Four parallel bars in a hand-dipped carrier hold 23 silicon wafers (100 ± 0.5 mm across, 0.525 mm thick, with a flat 2.7 mm deep) upright at 2.8 mm pitch, centred between two end frames whose round 10 mm joint faces stand 74 mm apart; 1,200 bars a year are needed, and one design must serve all four places. From the bar's axis the wafers' centre line is 51.0 mm away at the two lower places, where the bar carries their edges, and 51.5 mm at the two upper ones, where it only steadies them and must leave the edge free; it may touch just the outer 5 mm of a wafer. It bears 1.3 N of wafers spread along it, or a 110 N·mm end moment when the carrier is lifted by one end, in oxidising acids at up to 150 °C followed by water at 20 °C.

Hot acid and a 130 K chill call for fused quartz, for which I allow 7 MPa in tension. The bar is drawn 10 mm rod, matching the frames' faces, sawn to 74 mm and slotted with diamond wheels, so the slots run straight across and are open at both ends to drain.

The slots are 4 mm deep, which puts the floor 1 mm from the axis. That is exactly at a 100 mm wafer's edge in the lower places and 0.5 mm clear of it in the upper ones. There 3.5 mm of the edge is held, more than the flat's depth.

Parallel walls 1 mm apart leave 0.475 mm of play. A 60 degree mouth, 2.2 mm wide, leads the wafer in and leaves 0.6 mm crests. Root radii of 0.2 mm ease the notch and keep 0.6 mm of flat floor.

The section left under a slot has a modulus of at least 36 mm³ in any direction: 110/36 = 3.1 MPa, leaving out the notch. At the slot's floor the modulus is 38 mm³. The first slot starts 5.7 mm in at its floor, where a moment that dies away towards the far end is still 110 × 68.3/74 = 102 N·mm. I estimate the notch factor of the 0.2 mm roots at 2.5: 2.5 × 102/38 = 6.7 MPa, within the 7 MPa but only just. Over 5 mm of plain rod at each end keeps the slots away from the joint.

The model, in CadQuery:

```python
"""Rail."""

import math
import cadquery as cq

RAIL_D = 10
SLOT_COUNT = 23
SLOT_PITCH = 2.8
SLOT_DEPTH = 4  # holds a wafer whichever way its flat points
SLOT_WIDTH = 1  # a SEMI M1 wafer stands on the flat floor, with 0.475 of play between parallel walls
SLOT_ROOT_R = 0.2
MOUTH_WIDTH = 2.2
MOUTH_ANGLE = 60  # lead-in, between its two flanks
FRAME_X = 44
CORNER_IN = 7  # from a frame's middle plane to the rail's end
RAIL_LENGTH = 2 * (FRAME_X - CORNER_IN)
FLOOR_Z = RAIL_D / 2 - SLOT_DEPTH
MOUTH_SLOPE = math.tan(math.radians(MOUTH_ANGLE / 2))
MOUTH_APEX_Z = RAIL_D / 2 - MOUTH_WIDTH / 2 / MOUTH_SLOPE

rail = cq.Workplane("YZ", origin=(-RAIL_LENGTH / 2, 0, 0)).circle(RAIL_D / 2).extrude(RAIL_LENGTH)

top = MOUTH_APEX_Z + SLOT_PITCH / 2 / MOUTH_SLOPE
mouth = (
    cq.Workplane("XZ", origin=(0, RAIL_D, 0))
    .polyline([(0, MOUTH_APEX_Z), (SLOT_PITCH / 2, top), (-SLOT_PITCH / 2, top)])
    .close()
    .extrude(2 * RAIL_D)
)
slot = (
    cq.Workplane("XY", origin=(0, 0, FLOOR_Z))
    .box(SLOT_WIDTH, 2 * RAIL_D, SLOT_DEPTH, centered=(True, True, False))
    .edges("|Y and <Z")
    .fillet(SLOT_ROOT_R)
    .union(mouth)
)
slots = (
    cq.Workplane("XY")
    .rarray(SLOT_PITCH, 1, SLOT_COUNT, 1)
    .eachpoint(lambda loc: slot.val().moved(loc))
)

result = rail.cut(slots)
```
